A filter funnel stands open while half a litre of medium drains through it, and the medium must be kept free of falling dust. Air has to enter as fast as the liquid leaves. The user lifts the cover with one gloved hand, pours, and puts it back, so nothing may need turning or unclipping.

The cup's rim is the datum. It is 53 mm in inner radius and carries a flange 55.4 mm in radius and 1.4 mm thick, with its top at zero. Below the flange the cup's side narrows. Liquid stands up to 7.6 mm below the rim. Keep the whole part within 130 mm diameter and 15 mm above the rim. The user should be able to see the liquid through it. It is gamma sterilised and used once; we need 250,000 a year.

Nothing holds this lid but its weight, about 0.16 N, so it lifts straight off. It is injection moulded in clear polystyrene with an even wall of 1.2 mm.

Four small lugs inside the skirt do two jobs. They stand on the cup's rim and hold the lid 0.5 mm above it, and they reach down outside the flange with 0.2 mm of play to centre it. Air enters through the gap between them: some 323 mm of rim × 0.5 mm is about 160 mm².

The skirt hangs 6.2 mm below the rim, so dust can't fall straight into the gap. It flares by 0.8 mm to 115.9 mm across, which also gives it draft. The mould parts at its lower edge, and nothing is undercut.

The middle is dished, with a small dimple whose underside stays 5.9 mm above the highest liquid. A raised ring runs round the top.

The model, in OpenSCAD:

```openscad
// Lid. The top of the cup's rim, zero in the brief, is at z = CUP_Z here.

$fn = 96;

ROOT_BLEND = 0.4;
WALL = 1.6;
CUP_Z = 103.2;
CUP_R = 54.3;
FLANGE_R = 55.4;
LID_R = 115.9 / 2;
LID_EDGE_Z = 97;
LID_TOP_Z = 106.1;
LID_WALL = 1.2;
LID_FLARE = 0.8;
RING_R = 55.6;
RING_W = 1.5;
DISH_R = 47;
DISH_SLOPE = 4;
DISH_DEEP = 1.4;
DIMPLE_R = 3.6;
DIMPLE_DEEP = 0.8;
LUGS = 4;
LUG_W = 2.4;
LUG_Z = 98.6;
LUG_PLAY = 0.2;
VENT_GAP = 0.5;

under = CUP_Z + VENT_GAP;
edge = LID_R - LID_FLARE;
lug_r = FLANGE_R + LUG_PLAY;
over = under + LID_WALL;

function xy(p) = [p[0], p[1]];
function unit(v) = v / norm(v);
function reversed(list) = [for (i = [len(list) - 1 : -1 : 0]) list[i]];

// The arc of radius r that rounds corner b between its neighbours a and c
function fillet_arc(a, b, c, r) =
    let (
        u = unit(a - b),
        v = unit(c - b),
        half = acos(u * v) / 2,
        centre = b + unit(u + v) * r / sin(half),
        from = b + u * r / tan(half) - centre,
        to = b + v * r / tan(half) - centre,
        sweep = 180 - 2 * half,
        steps = ceil($fn * sweep / 360)
    )
    [for (i = [0 : steps])
        centre + (from * sin(sweep * (1 - i / steps)) + to * sin(sweep * i / steps)) / sin(sweep)];

// A face through corners [r, z] or [r, z, radius]
module section(corners) {
    n = len(corners);
    polygon([for (i = [0 : n - 1])
        each len(corners[i]) == 3
            ? fillet_arc(xy(corners[(i + n - 1) % n]), xy(corners[i]), xy(corners[(i + 1) % n]), corners[i][2])
            : [corners[i]]]);
}

// The line of the lid's top at level z, from the dimple out over the dish
function lid_panel(z) =
    let (dish = z - DISH_DEEP, dimple = z - DISH_DEEP - DIMPLE_DEEP)
    [[0, dimple], [DIMPLE_R / 2, dimple], [DIMPLE_R, dish], [DISH_R - DISH_SLOPE, dish], [DISH_R, z]];

// Lugs centre the lid and stand it off the rim, so that air can follow the liquid
module lug() {
    intersection() {
        rotate([90, 0, 90])
            linear_extrude(LID_R)
                hull()
                    for (z = [LUG_Z + LUG_W / 2, 2 * over - LUG_Z - LUG_W / 2])
                        translate([0, z]) circle(d = LUG_W);
        rotate([90, 0, 0])
            linear_extrude(2 * LUG_W, center = true)
                section([
                    [CUP_R - WALL, under + 0.3],
                    [CUP_R - WALL, CUP_Z],
                    [lug_r, CUP_Z],
                    [lug_r + 0.1, LUG_Z + 1.5],
                    [LID_R - LID_WALL, LUG_Z - 0.5],
                    [edge - LID_WALL / 2, under + 0.3]
                ]);
    }
}

module lid() {
    rotate_extrude($fn = 360)
        section(concat(
            lid_panel(under),
            [
                [edge - LID_WALL + 0.1, under, ROOT_BLEND],
                [LID_R - LID_WALL, LID_EDGE_Z],
                [LID_R, LID_EDGE_Z],
                [edge, over, LID_WALL],
                [RING_R, over, 0.3],
                [RING_R - 0.2, LID_TOP_Z, 0.4],
                [RING_R - RING_W + 0.4, LID_TOP_Z, 0.4],
                [RING_R - RING_W, over, ROOT_BLEND]
            ],
            reversed(lid_panel(over))
        ));
    for (i = [0 : LUGS - 1])
        rotate([0, 0, i * 360 / LUGS]) lug();
}

lid();
```
